Hirers will run this stage's carriage into its ends, and two of these parts at each end must take the blow: 15.4 kg at 0.3 m/s, or 0.35 J each, again and again, with some oil about.

Measure from the rail's centreline and underside. The part fixes into a plain 3.3 mm hole, 13 mm deep, in the end housing's face, 15.5 mm off centre and 42 mm up. The rail's top is at 39.8 mm. The carriage meets it with a solid shoulder that reaches from 10.2 to 21 mm off centre and from 40.5 to 48 mm up. A belt fitting on the carriage passes within 10 mm of the centreline and must not be touched. The housing is 40 mm wide.

To keep 300 mm of stroke, it may stand at most 11 mm out from the housing. It should be replaceable by hand. We need 12,000 a year.

A soft block that pushes into its hole needs no screw, so I mould it in TPU with its stem in one piece. The stem is 3.5 mm across, with two 3.8 mm barbs that grip the 3.3 mm hole. TPU is elastic enough for the barbs to be stripped out of the mould.

The block stands 9 mm out, which gives back 4 mm of stroke over both ends. It is 9 mm wide, from 11 to 20 mm off centre, so it clears the belt fitting by 1 mm and stays flush with the housing. Its underside lies 0.1 mm above the rail. With 1 degree of draft and a 0.6 mm edge radius, the flat of the face starts just above the shoulder's lower edge, so all of its roughly 36 mm² bears. Whether it takes 0.35 J repeatedly has to be tested.

CAD program (CadQuery, mm):

```python
"""Bumper. The stem points down Z into the housing; Y is up in the product.

The origin is the centre of the hole's mouth in the housing's face, 15.5 mm off the rail's centreline and 42 mm above its underside.
"""

import math
import cadquery as cq

DRAFT = 1
RAIL_H = 39.8
HOUSING_H = 46
AXIS_Z = HOUSING_H / 2
TIE_Z = 19
BUMPER_L, BUMPER_W, BUMPER_H, BUMPER_R = 9, 9, 6.5, 2.5
STEM_D, STEM_L, BARB_D, BARB_L, BARB_DEPTHS = 3.5, 6, 3.8, 1.2, (1.8, 3.8)  # in a 3.3 hole


def slope(angle):
    return math.tan(math.radians(angle))


low = RAIL_H + 0.1 - AXIS_Z - TIE_Z


def section(z):
    less = z * slope(DRAFT)
    return (
        cq.Sketch()
        .rect(BUMPER_W - 2 * less, BUMPER_H - 2 * less)
        .vertices(">Y")
        .fillet(BUMPER_R)
        .reset()
        .vertices("<Y")
        .fillet(1)
        .reset()
        .moved(cq.Location(cq.Vector(0, low + BUMPER_H / 2, z)))
    )


bumper = (
    cq.Workplane("XY")
    .placeSketch(section(0), section(BUMPER_L))
    .loft(ruled=True)
    .faces(">Z")
    .edges()
    .fillet(0.6)
)

stem = cq.Workplane("XY").circle(STEM_D / 2).extrude(-STEM_L).faces("<Z").edges().chamfer(0.6)
for deep in BARB_DEPTHS:
    barb = cq.Solid.makeCone(STEM_D / 2, BARB_D / 2, BARB_L, pnt=cq.Vector(0, 0, -deep - BARB_L))
    stem = stem.union(cq.Workplane(obj=barb))

result = bumper.union(stem)
```
